Please design the fixed core of an outrunner motor for a spraying drone; we need 8,000 a year. All heights are from the flat mount that it's screwed to from below, by four M4 screws at (±13, ±35).

The stator is bonded on: bore 76 mm, stack from 18 to 33 mm high. Its windings hang 3.5 mm below the stack, between 87 and 106 mm diameter. A 15 mm shaft turns in two 15 × 28 × 7 bearings, one from 0 to 7 and one from 26 to 33, with a spacer between their outer rings. Both outer rings are pressed in. Within 110 mm diameter the spinning lid stays above 37 mm, except for a boss 19.2 mm across that comes down to the upper inner ring.

The rotor pulls up with 333 N, which reaches this part through the upper bearing's outer ring, and the stator reacts 20 N m at peak. Stator heat has to reach the mount. Air with spray in it blows through.

Stator and bearings must share one axis, or the air gap varies as the rotor turns. So one casting carries both, with the seats turned after casting. A380 suits the thin webs and carries heat down to the mount.

Both bearings go into a single 27.98 mm bore, open at the foot, so it can be cut in one pass. At the top it narrows to a 24 mm lip, 3 mm thick, which the upper outer ring pushes against. The thrust shears it at 333 / (π × 28 × 3) = 1.3 MPa, and the lid's boss still passes through.

The stator sits on a 75.96 mm seat with a shoulder at 18 mm. Over that area, 20 N m puts only 0.15 MPa on the adhesive. Six ribs join the seat to the bearing tube. The 100 mm foot spreads the load on the mount, and its rim stays 6 mm high or less, clear of the windings. Four tapped bosses take the screws. Paint keeps the spray off.

The model, in CadQuery:

```python
"""Stator carrier. The mount's face, from which the brief counts heights, is at z = 33."""

import cadquery as cq

CAST_STOCK = 0.5
MOUNT_TOP = 33
MOTOR_SCREWS = [(x, y) for x in (-13, 13) for y in (-35, 35)]
STATOR_BORE = 76
STATOR_Z = 51
STACK = 15
BEARING_D = 28
BEARING_TOP = 66


def turned(profile):
    """Revolves a profile of (radius, height) about Z."""
    return cq.Workplane("XZ").polyline(profile).close().revolve(360, (0, 0), (0, 1))


def tapped(size, pitch, length):
    """The tool for a tapped hole that runs up from z = 0, with its drill's tip."""
    r = round(size - pitch + 0.01, 1) / 2
    depth = length + 2 * pitch + 0.3 * size
    return turned([(0, -1), (size / 2, -1), (size / 2, length), (r, length), (r, depth - 0.6 * r), (0, depth)])


CARRIER_R, CARRIER_RIM, CARRIER_LIP, CARRIER_EDGE, BEARING_SEAT = 50, 39, 24, 0.5, BEARING_D - 0.02

foot, seat, top = MOUNT_TOP - CAST_STOCK, STATOR_BORE / 2, BEARING_TOP + 3

# casting
carrier = turned([
    (13.6, foot), (CARRIER_R, foot), (CARRIER_R - 0.3, CARRIER_RIM), (47, CARRIER_RIM), (46.8, 36.5), (41.3, 36.5),
    (40.8, STATOR_Z + CAST_STOCK), (seat + 0.8, STATOR_Z + CAST_STOCK), (seat + 0.4, STATOR_Z + STACK),
    (35.5, STATOR_Z + STACK), (34.7, 36), (18.2, 36), (17.4, top), (CARRIER_LIP / 2 - 0.5, top),
    (CARRIER_LIP / 2 - 0.3, BEARING_TOP - CAST_STOCK), (12.9, BEARING_TOP - CAST_STOCK),
])
carrier = carrier.edges("%CIRCLE").filter(lambda e: round(e.radius(), 3) in (18.2, 34.7, 41.3)).fillet(1)

ribs = cq.Workplane("XY", origin=(0, 0, 35)).polarArray(26.5, 0, 360, 6).rect(21, 3.6).extrude(23, taper=1.5)
bosses = cq.Workplane("XY", origin=(0, 0, 35)).pushPoints(MOTOR_SCREWS).circle(9.5 / 2).extrude(11, taper=2)
carrier = carrier.union(ribs).union(bosses)

# mount face
carrier = carrier.cut(cq.Workplane("XY", origin=(0, 0, foot - 1)).circle(CARRIER_R + 5).extrude(CAST_STOCK + 1))

# bearing seat and lip
carrier = carrier.cut(turned([
    (0, MOUNT_TOP), (BEARING_SEAT / 2 + 0.4, MOUNT_TOP), (BEARING_SEAT / 2, MOUNT_TOP + 0.4),
    (BEARING_SEAT / 2, BEARING_TOP), (CARRIER_LIP / 2, BEARING_TOP), (CARRIER_LIP / 2, top), (0, top),
]))

# stator seat
carrier = carrier.cut(turned([
    (seat - 0.02, STATOR_Z), (45, STATOR_Z), (45, top),
    (seat - 0.52, STATOR_Z + STACK), (seat - 0.02, STATOR_Z + STACK - 0.5),
]))

# outer edge
carrier = carrier.cut(turned([
    (CARRIER_R - CARRIER_EDGE, MOUNT_TOP), (CARRIER_R, MOUNT_TOP), (CARRIER_R, MOUNT_TOP + CARRIER_EDGE),
]))

# motor screws, M4
screw_hole = tapped(4, 0.7, 10)
for x, y in MOTOR_SCREWS:
    carrier = carrier.cut(screw_hole.translate((x, y, MOUNT_TOP)))

result = carrier
```
